Between a painted 65 mm lens barrel and the swinging half of its metal clamp ring, bored 65.8 mm, something must grip when the ring is tight, let the barrel turn smoothly when it is eased, and leave no marks. Measured round the lens axis from the hinge end, the bore offers a flat 15 mm wide for 162.5°, then a tongue 11 mm wide for another 11.5°, where a latch presses inward with 295 N. The ring then draws shut with about 510 N, under a hand's 1 N m on the latch's knob, and must hold 3 N m; it works outdoors, and 20,000 are made a year.

Felt slides evenly on paint and still grips under pressure; rubber would stick and jerk. At an assumed friction of 0.25, a draw of 510 N holds 2π × 0.25 × 510 × 0.0325 = 26 N m, well over the 3 asked.

The gap is (65.8 - 65)/2 = 0.4 mm, so dense felt 0.5 mm thick is squeezed by 0.1 mm. It is self-adhesive and cut flat with a steel-rule die, then rolled into the bore.

The strip is 14 mm wide, 0.5 mm inside the flat on each side, so no edge hangs over to peel. A 10 mm tab runs on for the last 11.5°, since the latch's thrust passes to the barrel there and bare metal would mark it.

The part in CadQuery (millimetres):

```python
"""Upper liner."""

import cadquery as cq

LENS_D, LINER_T, LINER_SQUEEZE = 65, 0.5, 0.1
BORE_R = LENS_D / 2 + LINER_T - LINER_SQUEEZE  # the ring is round when it is clamped on the barrel
LINER_W = 14
UPPER_LINER = (51, 213.5)
TAB_W, TAB_ANGLE = 10, 11.5  # the upper liner runs on under the tongue


def liner_strip(width, angle):
    return (
        cq.Workplane("XY")
        .center(BORE_R - LINER_T / 2, 0)
        .rect(LINER_T, width)
        .center(-(BORE_R - LINER_T / 2), 0)
        .revolve(angle, (0, 0, 0), (0, -1, 0))
    )


start, end = UPPER_LINER
liner = liner_strip(LINER_W, end - start).union(liner_strip(TAB_W, end - start + TAB_ANGLE))

result = liner
```
